Seven of these guide V-belts on a mower by pressing on the flat back of the belt, which is section A, 13 mm wide. Each turns on a sealed 6201 ball bearing, 12 x 32 x 10, centred on the belt's plane. On six of them a flange nut 18 mm across clamps the inner ring from above, and from below a 25 mm boss and a washer rise to 5 mm under the belt's plane; a 66 mm roller flange turns 10.7 under it. The hardest-worked one carries 690 N in the belt over a wrap of 152 degrees, at 617 rpm; another runs at 2,600 rpm with less load. The smallest grooved pulley is 100 mm on the belt of those six, and 90 mm on that of the seventh, the fast one. It is dusty and often wet, and 1,050 are needed a year.

A belt bent backwards suffers more than one bent the right way, so belt makers usually ask for a tread a third larger than the smallest grooved pulley, here 133 mm for the six and 120 mm for the seventh. This tread is 100 mm, no larger than the smallest pulley of the six's belt, and only a ninth larger than that of the seventh's. It costs the belts some of their life, so they must be looked over for cracks at each service. It is flat and 15 wide for the 13 mm belt, between flanges 2 thick and 4 high that keep the belt on.

The load is 2 x 690 x sin 76 = 1.34 kN. It lies in the bearing's middle plane, so it does not tilt the idler, but it gets there through the web, whose middle is 7.75 higher. The belt presses on each mm of rim with 690 / 50 = 13.8 N; times 7.75 that is 107 N mm, which bends the 3.5 mm wall where rim and web meet with 6 x 107 / 3.5² = 52 MPa. Aluminium 6061-T6 stands some 95 MPa turn after turn. The bearing is pressed in from below, 0.02 tight, against a shoulder with a 27 mm opening that leaves room for the nut. The seat stays open below for the boss and washer.

I turn it from aluminium, with tread and seat in one chucking so the belt does not flutter. At 2,600 rpm, and seven times over, weight counts: the space between hub and rim is turned out from below, and leaves 3.5 mm in web and rim. It is anodised with the seat masked.

CAD program (CadQuery, mm):

```python
"""Belt idler."""

import cadquery as cq

RIM_W = 19
IDLER_D, IDLER_RIM_T, IDLER_HUB_D = 100, 3.5, 42  # they run on the belt's back
TIGHT = 0.02
EDGE = 0.5

BEARINGS = {"6001": (12, 28, 8), "6002": (15, 32, 9), "6201": (12, 32, 10), "6202": (15, 35, 11), "6204": (20, 47, 14), "6901": (12, 24, 6), "32908": (40, 62, 15)}


def make_belt_idler():
    """About the belt's plane; its bearing goes in from below. Hollowed from below between hub and rim."""
    half, rim, seat = RIM_W / 2, (IDLER_D + 8) / 2, (BEARINGS["6201"][1] - TIGHT) / 2
    tread, bore = IDLER_D / 2, 27 / 2

    # Square outside corners are broken by EDGE
    section = [
        (seat, EDGE - half), (seat + EDGE, -half),
        (rim - EDGE, -half), (rim, EDGE - half),
        (rim, 2 - half - EDGE), (rim - EDGE, 2 - half),
        (tread, 2 - half), (tread, half - 2),
        (rim - EDGE, half - 2), (rim, half - 2 + EDGE),
        (rim, half - EDGE), (rim - EDGE, half),
        (bore + EDGE, half), (bore, half - EDGE),
        (bore, 5 + EDGE), (bore + EDGE, 5),
        (seat, 5),
    ]
    idler = cq.Workplane("XZ").polyline(section).close().revolve(360, (0, 0, 0), (0, 1, 0))

    hollow = (
        cq.Workplane("XY", origin=(0, 0, -half))
        .circle(IDLER_D / 2 - IDLER_RIM_T)
        .circle(IDLER_HUB_D / 2)
        .extrude(RIM_W - IDLER_RIM_T)
    )
    return idler.cut(hollow)


result = make_belt_idler()
```
